- Seals a glass door pane against the steel rim of a vacuum drying chamber; 1,000 a year.
- Datum: the rim's front face. The rim is flat, 10 mm wide and 4 mm thick, round an opening of 300 x 275 mm with 25 mm corners. Behind it, 7.5 mm of its width is free.
- The cabinet's front is 15 mm behind the datum. Its opening, 323 x 298 mm, leaves a gap to be covered.
- The pane offers 348 x 326 mm of bare glass. Springs hold it 5 mm in front of the datum with 177 N; vacuum adds 10 kN.
- Two shelves, 294 wide and 16 mm high, slide out centred 45 mm above and below the middle. Their rails start 10 mm behind the datum and let them wander 1.5 mm sideways.
- Up to 250 °C, solvent vapour, alcohol. The door is opened hot. Removable by hand.

A thin lip stands 1.5 mm above the pad, and the springs can fold it. Vacuum then presses the glass onto the 5 mm pad over the rim: 10,000 N / (9 × 1,140 mm) is about 1 MPa.

Common silicone hardens at 250 °C. A heat-stabilised grade, 60 Shore A, stands the heat, but grows more than steel: 153 × 10⁻⁶ × 230 K = 3.5%, or 10 mm across the opening. So a 2 mm tongue reaches 8 mm into the bore and holds the gasket from spreading, while a hook grips 4.5 mm behind the rim. Both peel off by hand. The tongue stops 2 mm short of the rails.

The tongue narrows the mouth to 296.6 mm, and a wandering shelf would rub on it. Notches 24 mm high let the shelves through. An outer skirt reaches back to the cabinet and laps its opening by 1 mm.

It is moulded in one piece, so the seal has no joint.

The part in CadQuery (millimetres):

```python
"""Door gasket."""

import cadquery as cq

ROOM_W = 300
ROOM_H = 275
ROOM_R = 25
PLATE_T = 4
RIM_Y = -15
RIM_W = 10
SHELF_W = 294
SHELF_H = 16
SHELF_PITCH = 90
GASKET_PAD, GASKET_HOOK = 5, 4.5
TONGUE_T, TONGUE_L, TONGUE_TIGHT, SHELF_CLEAR = 2, 8, 0.3, 4
TONGUE = [(TONGUE_TIGHT - TONGUE_T, 3), (TONGUE_TIGHT - TONGUE_T, -TONGUE_L), (-0.5, -TONGUE_L), (TONGUE_TIGHT, 2 - TONGUE_L), (TONGUE_TIGHT, 0)]
GASKET = [*TONGUE, (RIM_W - 0.2, 0), (RIM_W - 0.2, -PLATE_T), (RIM_W - GASKET_HOOK, -PLATE_T), (RIM_W - GASKET_HOOK, -6),
          (RIM_W - 0.2, -7.5), (RIM_W - 0.2, -12), (RIM_W + 0.5, RIM_Y), (12.5, RIM_Y),
          (12.5, 3.8), (16.5, GASKET_PAD), (16.5, GASKET_PAD + 1.5), (RIM_W, GASKET_PAD), (1, GASKET_PAD)]


def ring(w, h, r, points):
    """A section carried round a rounded opening."""
    side = (
        cq.Workplane("XZ", origin=(w / 2, 0, 0))
        .polyline(points).close()
        .extrude(-(h / 2 - r))
    )
    corner = (
        cq.Workplane("XZ", origin=(w / 2 - r, h / 2 - r, 0))
        .polyline([(x + r, y) for x, y in points]).close()
        .revolve(90, (0, 0, 0), (0, 1, 0))
    )
    top = (
        cq.Workplane("YZ", origin=(0, h / 2, 0))
        .polyline(points).close()
        .extrude(w / 2 - r)
    )
    quarter = side.union(corner).union(top)
    return quarter.mirror("YZ", union=True).mirror("XZ", union=True)


# the tongue is notched for the shelves
notches = (
    cq.Workplane("XY")
    .rarray(1, SHELF_PITCH, 1, 2)
    .box(SHELF_W + 2 * SHELF_CLEAR, SHELF_H + 2 * SHELF_CLEAR, 3 * TONGUE_L)
)

result = ring(ROOM_W, ROOM_H, ROOM_R, GASKET).cut(notches)
```
